- Drives a rubber track with steel cores. 80 a year.
- Track: cores at 60 mm pitch. Between two cores is a window 30 mm long and 15 mm wide, through a carcass 12.5 mm thick. Guide horns stand on both sides, 18 mm apart.
- Round the sprocket the track's inside lies at a radius of 92 mm, and its cords, which set the pitch, 3.5 mm further out.
- Hub: a spigot of 44 mm diameter, an 82 mm flange, and five M8 threads on a 62 mm circle.
- Torque: 72 N m lasting, 140 N m peak, both ways.
- Runs in sand, mud and wet grass, against the steel cores.

The cords run at 95.5 mm radius, so one turn is 600 mm and takes ten teeth.

**Teeth.** A plate of 12 mm leaves 1.5 mm on each side in the window. The teeth taper from about 21 mm at the root to 10 mm at a tip radius of 106 mm, with 4 mm radii, so they enter the 30 mm window freely. The root circle is 0.2 mm under the track's inside.

**Wear, not strength, decides the steel.** The peak pull is 140 / 0.0955 = 1,466 N. Even at the tip of a single tooth this gives only about 24 MPa at the root. Grit between tooth and core does the damage, so I take 42CrMo4, laser-cut, then hardened and tempered to 38 HRC and zinc plated.

**Middle.** A 44.4 mm bore centres the plate on the spigot, and five 9 mm holes take the screws. Five curved windows between them save about 0.65 kg and leave spokes 18 mm wide.

CAD program (CadQuery, mm):

```python
"""Sprocket. About z, with a tooth on the x axis."""

from math import cos, radians, sin
import cadquery as cq

CLEAR = {3: 3.4, 4: 4.5, 5: 5.5, 6: 6.6, 8: 9, 10: 11, 12: 13.5}  # clearance holes, ISO 273
PLAY = 0.2
SPROCKET_ROOT = 92
SPROCKET_TIP = 106
SPROCKET_T = 12
TEETH = 10
TOOTH_BASE, TOOTH_TOP, SPROCKET_WINDOW = 22, 10, (62, 26, 38)  # window: radius, width, and degrees, 8 more than its middle line spans between the round ends
HUB_SPIGOT = 44
HUB_PCD = 62
HUB_SCREWS = 5

radius, width, sweep = SPROCKET_WINDOW

# toothed disc, rounded at the tips and roots of the teeth
sprocket = cq.Workplane("XY").circle(SPROCKET_ROOT - PLAY).extrude(SPROCKET_T)
tooth = (
    cq.Workplane("XY")
    .polyline([
        (SPROCKET_ROOT - 2, -TOOTH_BASE / 2),
        (SPROCKET_TIP, -TOOTH_TOP / 2),
        (SPROCKET_TIP, TOOTH_TOP / 2),
        (SPROCKET_ROOT - 2, TOOTH_BASE / 2),
    ])
    .close()
    .extrude(SPROCKET_T)
)
for k in range(TEETH):
    sprocket = sprocket.union(tooth.rotate((0, 0, 0), (0, 0, 1), k * 360 / TEETH))
sprocket = sprocket.edges("|Z").fillet(4)

# hub spigot and screws
spigot = cq.Workplane("XY").circle(HUB_SPIGOT / 2 + PLAY).extrude(SPROCKET_T)
screws = (
    cq.Workplane("XY")
    .polarArray(HUB_PCD / 2, 0, 360, HUB_SCREWS)
    .circle(CLEAR[8] / 2)
    .extrude(SPROCKET_T)
)
sprocket = sprocket.cut(spigot).cut(screws)

# windows: curved slots between the screws
half = radians(sweep / 2 - 4)
inner, outer = radius - width / 2, radius + width / 2
end_x = radius * cos(half) - width / 2 * sin(half)
end_y = radius * sin(half) + width / 2 * cos(half)
window = (
    cq.Workplane("XY")
    .moveTo(outer * cos(half), -outer * sin(half))
    .threePointArc((outer, 0), (outer * cos(half), outer * sin(half)))
    .threePointArc((end_x, end_y), (inner * cos(half), inner * sin(half)))
    .threePointArc((inner, 0), (inner * cos(half), -inner * sin(half)))
    .threePointArc((end_x, -end_y), (outer * cos(half), -outer * sin(half)))
    .close()
    .extrude(SPROCKET_T)
)
for k in range(HUB_SCREWS):
    sprocket = sprocket.cut(window.rotate((0, 0, 0), (0, 0, 1), (k + 0.5) * 360 / HUB_SCREWS))

result = sprocket
```
